A metal detector senses with three coils round a square aperture. This part carries them while they are wound, and for good once resin is poured round it.

Datum: the aperture's middle, z along the product's path.
- Three coils at z −30, 0 and 30, each of four close turns of 1.5 mm wire at 1.6 mm pitch.
- The outer two must match in size and place; their difference is the detector's error.
- The coils should lie close to the product.
- A 100 mm square liner, its corners rounded to 4 mm, passes through, with room for resin round it.
- A conductive coat 0.1 mm thick covers the inside. A 2 mm pin reaches it from the top at z 15.
- The housing leaves 126 mm along z, and 113 mm from the axis to the nearest wall.
- No metal; warm product at up to 80 °C nearby.
- 60 a year.

Matching the two outer coils matters most, so the wire lies in grooves cut in one rigid block, all three in the same set-up. Phenolic laminate is an insulator, stays stiff when warm and mills cleanly.

The block is 130 mm square and 125 long, which leaves 0.5 mm at each end in the housing. Its bore is 104 mm square with corners of 8.5 mm radius, so 2 mm is left along the liner's sides, and about 1 mm at its corners, for resin and the coat.

Each groove is 6.4 mm wide, exactly four turns, so the wire cannot wander. At 5 mm deep it leaves 8 mm of wall and brings the wire to about 61 mm from the axis. The grooves' corners have a radius of 11 mm, which gives the wire an easy bend.

The pin's 2.1 mm hole lies midway between two grooves and cuts neither.

The model, in CadQuery:

```python
"""Coil former. Its x points down."""

import cadquery as cq

SCREEN_PIN_X = 15
SCREEN_PIN_HOLE = 2.1
FORMER_W, FORMER_R, FORMER_BORE, FORMER_BORE_R, FORMER_L, FORMER_CHAMFER = 130, 16, 104, 8.5, 125, 1
COIL_X = (-30, 0, 30)
COIL_TURNS = 4
WIRE_PITCH = 1.6
GROOVE_DEPTH = 5
GROOVE_W = COIL_TURNS * WIRE_PITCH

bore = cq.Workplane("XY").box(FORMER_BORE, FORMER_BORE, FORMER_L).edges("|Z").fillet(FORMER_BORE_R)
former = (
    cq.Workplane("XY")
    .box(FORMER_W, FORMER_W, FORMER_L)
    .edges("|Z")
    .fillet(FORMER_R)
    .cut(bore)
    .faces("|Z")
    .edges()
    .chamfer(FORMER_CHAMFER)
)

groove_floor = (
    cq.Workplane("XY")
    .box(FORMER_W - 2 * GROOVE_DEPTH, FORMER_W - 2 * GROOVE_DEPTH, GROOVE_W)
    .edges("|Z")
    .fillet(FORMER_R - GROOVE_DEPTH)
)
groove = cq.Workplane("XY").box(FORMER_W + 2, FORMER_W + 2, GROOVE_W).cut(groove_floor)
for z in COIL_X:
    former = former.cut(groove.translate((0, 0, z)))

screen_pin_hole = (
    cq.Workplane("YZ", origin=(-FORMER_W / 2, 0, SCREEN_PIN_X))
    .circle(SCREEN_PIN_HOLE / 2)
    .extrude((FORMER_W - FORMER_BORE) / 2)
)
former = former.cut(screen_pin_hole)

result = former
```
